The shut-off valve in a pressure washer's gun has a stem that leaves the valve body at the back. This part closes the body round the stem. Datum: the body's end face; depths inwards, in mm.

- Body: M14 x 1 thread to 18.4 deep, then a smooth 11 mm bore from 20 deep.
- Stem: 2.5 in diameter, slides about 1.5. It must be guided and sealed.
- Spring: presses with 150 N on a loose washer, 10 outside and 2.7 bore, whose back must lie at 25.3 deep.
- Water at up to 13.4 MPa fills the 11 mm bore.
- The trigger leaves 7 free behind the end face.
- It must come out with an ordinary spanner, so that the seals can be changed.
- Tap water and detergent.
- 100,000 a year.

Water and spring push the gland out with 95 mm² x 13.4 MPa + 150 N = 1.4 kN. About 14 mm of M14 thread carries that easily. I turn the part from free-cutting brass hexagon bar: the 16 mm flats come with the bar, and brass runs well against a stainless stem.

The hexagon is 6.7 mm high, within the 7 mm in front of the trigger. It stops on the body's end face, so the nose always ends 25.3 mm deep and the spring gets its right length.

There are two O-rings. One lies in a groove round the nose and seals in the smooth bore, beyond the thread. The other sits round the stem in an open pocket at the nose's end, and the spring's washer closes that pocket. Both are squeezed by 0.3 mm of their 1.5 mm.

Behind the stem's ring, 10 mm of bore at 2.6 mm guides the stem. The rest is opened to 4 mm, to save deep fine drilling and friction.

The model, in CadQuery:

```python
"""Gland. z = 0 is the nose's end, 25.3 mm deep in the body; z runs outwards, and the body's end face is at z = 25.3."""

from math import sqrt

import cadquery as cq

VALVE_L = 77
SEAT_AT = 21.5
POPPET_SPRING_L = 26

POPPET_HEAD = 3.4
STEM_D = 2.5
GLAND_AT = SEAT_AT + POPPET_HEAD + POPPET_SPRING_L + 0.8

seat = VALVE_L - GLAND_AT
profile = [
    (0, 0), (5.45, 0), (5.45, 1), (4.3, 1), (4.3, 3), (5.45, 3), (5.45, 8.6),
    (6.3, 8.6), (7, 9.3), (7, seat - 2), (6.2, seat - 2), (6.2, seat), (0, seat),
]
gland = cq.Workplane("XZ").polyline(profile).close().revolve(360, (0, 0, 0), (0, 1, 0))

hexagon = cq.Workplane("XY").workplane(offset=seat).polygon(6, 2 * 16 / sqrt(3)).extrude(6.7)
gland = gland.union(hexagon)

gland = (
    gland
    .cut(cq.Workplane("XY").workplane(offset=12).circle(4 / 2).extrude(28))
    .cut(cq.Workplane("XY").circle((STEM_D + 0.1) / 2).extrude(12))
    .cut(cq.Workplane("XY").circle((STEM_D + 2.4) / 2).extrude(2))
)

result = gland
```
